A rounded corner at the front right of a machine bed is open at the top and needs a cover that lifts off for service. With the meeting point of front and side faces as datum, the upright wall below it follows the front for 120 mm, turns with an outside radius of 110 mm and runs 340 mm back. Its top edge is 763 mm above the floor. Only along the side does it have a flange to rest on, 36 mm wide, from 115 mm back, with M5 threads 22 mm in, 150 and 300 mm back. A deck ends 121 mm to the left, and the frame of a bellows stands 340 mm back. The finished top may reach 765 mm. A hand may press 100 N along the free left edge. The need is 300 a year.

Only 2 mm of height is free, so this is a flat plate of 2 mm DC01, cut by laser and coated. A folded edge would stiffen it, but the load doesn't ask for one.

From the flange to the free edge it spans 84 mm. A hand is about 100 mm wide. If only that width of plate carries it, 100 N gives 8.4 N m on a section modulus of 67 mm³, or 126 MPa, and about 1.4 mm of sag with the flange taken as rigid. DC01 may begin to yield at 140 MPa, so the plate holds. The wall's front edge helps as well.

The outline is 120 x 336 mm, with the wall's 110 mm radius at the outer corner, so the two faces run flush. It stops 4 mm short of the bellows frame, because the frame's position varies with its fitting. The left corners get 2 mm radii, so that they don't catch a sleeve. The laser would leave the free left edge sharp where the hand presses, so it is broken by 0.3 mm, above and below, before the lid is coated. Two 5.5 mm holes sit over the flange's threads.

CAD program (CadQuery, mm):

```python
"""Corner lid.

Drawn from the middle of the bed's front edge, on the floor: x to the right, y to the back, z up. Front and side faces meet at x = 1100, y = 0.
"""

import cadquery as cq

CLEARANCE = {3: 3.4, 4: 4.5, 5: 5.5, 6: 6.6, 8: 9, 10: 11}

HALF = 1100
RIM_Z = 765
SKIN = 2
EDGE_BREAK = 0.3  # on the free left edge, where a hand presses
CORNER_R = 110
FRONT_CORNER_Y = 340
DECK_X = 980
CORNER_LID_SCREWS = [(1078, 150), (1078, 300)]

blank = (
    cq.Workplane("XY", origin=(0, 0, RIM_Z))
    .moveTo(DECK_X, 0)
    .rect(HALF - DECK_X, FRONT_CORNER_Y - 4, centered=False)
    .extrude(-SKIN)
)

lid = (
    blank.edges("|Z and >X and <Y")
    .fillet(CORNER_R)
    .edges("|Z and <X")
    .fillet(2)
    .pushPoints(CORNER_LID_SCREWS)
    .hole(CLEARANCE[5])
)

# the break above and below; it runs out in the corners' radii
result = lid.intersect(blank.edges("|Y and <X").chamfer(EDGE_BREAK))
```
